This panel closes the right side of a coffee machine and makes room for a water tank that stands half outside. Measure depth from the machine's rear, height from the worktop, inset from the panel's outer face.

The panel covers depth 16 to 400, height 39 to 396.5. The tank spans depth 55 to 200, reaches inset 41, stands at height 69 and leaves upward or sideways. Half its 35 N may rest on us. Sensors glued behind us read its level at heights 110, 340 and 362. A reed sensor glued there at height 83.5 tells whether the tank is in place. A bulkhead starts at depth 206, inset 6. Two 9 mm hoses cross at height 49, depths 122 and 133. At depths 35, 240 and 370 the base has 1.9 mm ribs up to height 36, and the cover, whose underside is at height 400.5, has ribs at inset 4.7. Both offer 4.2 mm screws at depth 345, inset 11.5, seats at heights 39.5 and 392. Mains wiring lies behind. 20,000 a year.

Mains wiring behind a visible panel points to flame-retardant ABS, injection moulded with 2.5 mm walls. The tank gets a niche 148 mm wide and 42 mm deep: 1 to 1.5 mm free on each side, 1 mm behind. It is open outward and at the top, so the tank can leave both ways and the mould's outer half forms it directly. Its back is a plain 2.5 mm wall for the sensors to read through, and its far side ends at depth 204, clear of the bulkhead.

A notch in the lower edge, 26 mm wide and up to height 57, passes both hoses. The three lower tabs are forked with a 2 mm slit to straddle the base's ribs; the upper ones slip in front of the cover's ribs. One lug at the bottom and one at the top take the screws. Slides core them, and a pocket at their root keeps the show face from sinking. Three low ribs ahead of the niche end 0.7 mm short of the bulkhead's edge, which backs the panel up when it is pushed.

The part in FreeCAD (millimetres):

```python
"""Right panel. It lies flat: x is depth, y is height, and the outer face is at z = 0 with inset toward -z."""

import math

import FreeCAD as App
import Part
from FreeCAD import Vector

WALL = 2.5
DRAFT = 0.6
PILOT = {2.2: 1.7, 2.9: 2.3, 3.5: 2.8, 4.2: 3.3}  # holes for thread-forming screws
HALF, BOW = 151, 16
FRONT = 400
RIM = 39
SEAM = 396.5
TOP = 403
SIDE_TABS = (35, 240, 370)
LUG_IN, RIGHT_LUGS = 11.5, (345,)  # each panel is screwed to base and cover
TAB_LOW, TAB_HIGH = (RIM - 6, RIM + 6), (SEAM - 6, TOP - WALL - 0.2)
DOOR_Y = (238, 370)
BULK = 206
CHASSIS_Z = (12, 392)
LUG_SEATS = [(RIM + 0.5, 1), (CHASSIS_Z[1], -1)]  # height, and the way that the screw points
TANK_X = (110, 190)
TANK_Y = (55, 200)
SHELF = 69
NICHE = (TANK_Y[0] - 1.5, TANK_Y[1] + 1.5), (SHELF - 0.44, SEAM + 5), (0, TANK_X[0] - 1 - HALF)
VALVE = (167, 127.5)  # tank valve
BARB_Z = 49


def grow(x, y, z):
    """Extrudes from y[0] to y[1], narrowing on the way."""
    (x0, x1), (z0, z1) = sorted(x), sorted(z)
    length = abs(y[1] - y[0])
    inset = length * math.tan(math.radians(DRAFT))
    solid = Part.makeWedge(
        x0, y[0], z0, z0 + inset, x0 + inset,
        x1, y[0] + length, z1, z1 - inset, x1 - inset,
    )
    if y[1] < y[0]:
        solid = solid.mirror(Vector(0, y[0], 0), Vector(0, 1, 0))
    return solid


def span(size, centre=0):
    return centre - size / 2, centre + size / 2


def pad(x, y, z):
    """Narrows from z[0] to z[1]."""
    return grow(x, (-z[0], -z[1]), y).rotated(Vector(0, 0, 0), Vector(1, 0, 0), -90)


def block(x, y, z):
    (x0, x1), (y0, y1), (z0, z1) = sorted(x), sorted(y), sorted(z)
    return Part.makeBox(x1 - x0, y1 - y0, z1 - z0, Vector(x0, y0, z0))


def lug_cores(body, x, seat, way):
    """A flat seat, a pilot hole, and a pocket that keeps the show face from sinking."""
    root = WALL + 0.2
    depth = 14.5
    radius = (PILOT[4.2] + 0.15) / 2
    tip = radius - depth * math.tan(math.radians(DRAFT))
    body = body.cut(block(span(11, x), (seat, seat - way * 60), (-root, -LUG_IN - 6)))
    body = body.cut(grow(span(5.6, x), (seat, seat + way * depth), (-root - 0.2, -7.8)))
    return body.cut(Part.makeCone(radius, tip, depth, Vector(x, seat, -LUG_IN), Vector(0, way, 0)))


def lugs(body):
    for seat, way in LUG_SEATS:
        for x in RIGHT_LUGS:
            body = body.fuse(pad(span(9, x), (seat - way * 0.4, seat + way * 17), (-1.5, -LUG_IN - 4.5)))
            body = lug_cores(body, x, seat, way)
    return body


def tabs(body, low, high, z):
    """Forked tabs that straddle the base's ribs, and plain ones for the cover."""
    for u in low:
        body = body.fuse(block(span(12, u), TAB_LOW, z))
        body = body.cut(block(span(2, u), (TAB_LOW[0], RIM - 2.8), z))
    for u in high:
        body = body.fuse(block(span(8, u), TAB_HIGH, z))
    return body


depth = NICHE[2][1]
p = pad((TANK_Y[0] - 4, TANK_Y[1] + 4), (SHELF - 3, SEAM), (0, depth - WALL))  # niche for the tank
p = p.fuse(block((BOW, FRONT), (RIM, SEAM), (0, -WALL)))
p = p.cut(pad(*NICHE))
p = p.cut(block(span(26, VALVE[1]), (RIM, BARB_Z + 8), (0, -WALL)))
p = tabs(p, SIDE_TABS, SIDE_TABS, (-WALL, -WALL - 2))
for z in (130, 220, 310):
    p = p.fuse(block((BULK - 1, DOOR_Y[1]), span(1.4, z), (-WALL, -WALL - 2.8)))
p = lugs(p)

result = p.removeSplitter()
Part.show(result)
```
